Design the skid on which a spray drone stands; there is one on each side, 518 mm apart. Two legs meet it at 65 mm either side of its middle. The joints there clamp an 18 mm tube over 36 mm of length, and each drives a 2.9 mm tapping screw into it from both sides, across the skid and 21 degrees from horizontal.

A foam sleeve, 172 mm long, goes on each end and touches the ground. In a hard landing each sleeve takes 200 N. The drone should stand as safely on a slope fore and aft as it does sideways. It gets mud and pesticide, and it will be bent now and then, so a replacement must be cheap. 4,000 a year.

Standing equally well both ways asks for a length close to the 518 mm track; it is 516 mm. A straight piece of 6061-T6 tube, cut, deburred, drilled and anodised, is about as cheap as a spare can be, and any workshop can copy it.

With an 18 mm outside, the wall is the free choice. The sleeve's middle lies 107 mm beyond the leg's axis, so the tube bends by 200 N x 0.107 m = 21 N m, and with both ends loaded it carries that between the legs too. A 1 mm wall gives 215 mm³ and 100 MPa. If the same load lands on the very tip, the lever is 193 mm and the stress 180 MPa, still below the alloy's yield of about 240 MPa.

Four 2.2 mm holes, one in each side at ±65 mm, take the tapping screws. They lie about 3 mm off the neutral axis of the landing load.

The part in OpenSCAD (millimetres):

```openscad
// Skid.

$fn = 96;

SKID_L = 516;
SKID_D = 18;
SKID_WALL = 1;
LEG_Y = 65;

HOLE_D = 2.2;
HOLE_DEPTH = 3;

eps = 0.01;

module tube(d, wall, z0, z1) {
    translate([0, 0, z0])
        linear_extrude(z1 - z0)
            difference() {
                circle(d = d);
                circle(d = d - 2 * wall);
            }
}

module skid_holes() {
    for (s = [1, -1], z = [LEG_Y, -LEG_Y])
        translate([s * SKID_D / 2, 0, z])
            rotate([0, -s * 90, 0])
                translate([0, 0, -eps])
                    cylinder(d = HOLE_D, h = HOLE_DEPTH + eps);
}

module skid() {
    difference() {
        tube(SKID_D, SKID_WALL, -SKID_L / 2, SKID_L / 2);
        skid_holes();
    }
}

skid();
```
